A small horizontal-cylinder engine has no oil pump. A part on the connecting rod's cap has to throw sump oil over bearings, cams and cylinder.

Requirements, measured from the crankpin's centre with the rod level:

- It fastens under the heads of the cap's two M4 screws, 11.5 mm above and below centre. The cap's flat end face is 11 mm out and 30 mm high.
- The crankpin runs on an 18 mm radius at up to 5,200 rpm; the rod is 60 mm long.
- Below the crankshaft's axis, the oil stands at 48.5 mm when full and 53 mm when low. The sump floor is at 70 mm.
- The crank webs leave a 15 mm gap to pass through.
- Hot oil; 50,000 engines a year.

The reach comes first. With the crankpin at its lowest the rod tilts by 17.5°, and a blade ending 40 mm below the pin's centre dips to about 60 mm below the shaft. That is 11 mm into full oil and nearly 7 mm at the low mark, with 10 mm left above the floor.

A flat strip does this, so I blank it from 1 mm DC01 steel, with no bend. Two 4.3 mm holes put it under both screws, which stops it turning. At 9 mm wide it passes the webs with 3 mm on each side and gives the screw heads a seat.

Below the cap it tapers from 9 to 5 mm, which takes mass off the tip. The free end weighs about 1.4 g. The crankpin's 5,340 m/s² and the rod's rocking together give it up to about 6,600 m/s². That is 9.2 N, acting 11 mm from the cap's edge: nearly 70 MPa in the 9 × 1 mm section. Lower in the turn the oil pushes too. Full oil meets about 70 mm² of the blade at 10 m/s, which with a drag coefficient of 2 is about 6 N at 19 mm from the cap's edge, or nearly 80 MPa. The two peaks come at different points of the turn, and mild steel stands about 120 MPa of reversed bending for long life.

CAD program (OpenSCAD, mm):

```openscad
// Dipper. Z = 0 lies on the cap's end face, 11 mm out from the crankpin's centre; Y points up and Z away from the rod.

$fn = 96;

SHEET = 1;

ROD_BOLTS = [-11.5, 11.5];
DIPPER = [[-4.5, 16], [4.5, 16], [4.5, -17], [2.5, -40], [-2.5, -40], [-4.5, -17]];

TOP_R = 2;
TIP_R = 1.5;
BOLT_HOLE = 4.3;
eps = 0.01;

// Lean of the lower sides, and how far the tip's arc centres sit in from its corners
lean = atan((DIPPER[2][0] - DIPPER[3][0]) / (DIPPER[2][1] - DIPPER[3][1]));
tip_inset = TIP_R / tan((90 + lean) / 2);

module profile() {
    hull() {
        for (side = [-1, 1]) {
            translate([side * (DIPPER[1][0] - TOP_R), DIPPER[1][1] - TOP_R])
                circle(r = TOP_R);
            translate([side * (DIPPER[3][0] - tip_inset), DIPPER[3][1] + TIP_R])
                circle(r = TIP_R);
        }
        // The corners where the taper starts stay sharp
        polygon([DIPPER[2], DIPPER[5], [0, 0]]);
    }
}

difference() {
    linear_extrude(height = SHEET)
        profile();

    for (y = ROD_BOLTS)
        translate([0, y, -eps])
            cylinder(d = BOLT_HOLE, h = SHEET + 2 * eps);
}
```
